A spring-balanced lamp arm and a lamp head must each stay where they are left, held by dry friction. One washer should serve both joints.

- Arm hinge: two washers, one on each side, between painted steel plates and an aluminium fork. The gap is 1 mm a side. Each hangs on the end of a bush of 12.05 mm diameter. Disc springs press with 940 N, and the pair must hold about 5 N m.
- Head tilt: two washers on a pin of 11.95 mm, pressed with 440 N. One lies in a well 31 mm across.
- Movement is slow, by hand, a few dozen times a day.
- No lubricant, and no sticking after weeks at rest.
- Eight in each lamp: 1,600 a year.

Torque sets the diameter. With a friction coefficient of 0.3, two washers under 940 N need a mean radius of 5 / (2 × 0.3 × 940) = 8.9 mm. A ring of 24 mm outside and 12.3 mm bore has 9.1 mm and holds 5.1 N m. On the tilt joint the same pair holds about 2.4 N m.

The outside also clears the 31 mm well. The bore drops freely over both the bush and the pin, so one part fits all eight places.

Phenolic laminate is used dry. It is stiff enough to keep its thickness under the disc springs, which keeps their force steady. It comes as 1 mm sheet, the width of the gap, so the washer is simply cut out and needs no facing. The coefficient is an assumption, to be tested against the real painted surfaces.

The model, in CadQuery:

```python
"""Friction washer."""

import cadquery as cq

FRICTION_D, FRICTION_T = 24, 1
TILT_D = 12

result = (
    cq.Workplane("XY")
    .circle(FRICTION_D / 2)
    .circle((TILT_D + 0.3) / 2)
    .extrude(FRICTION_T)
)
```
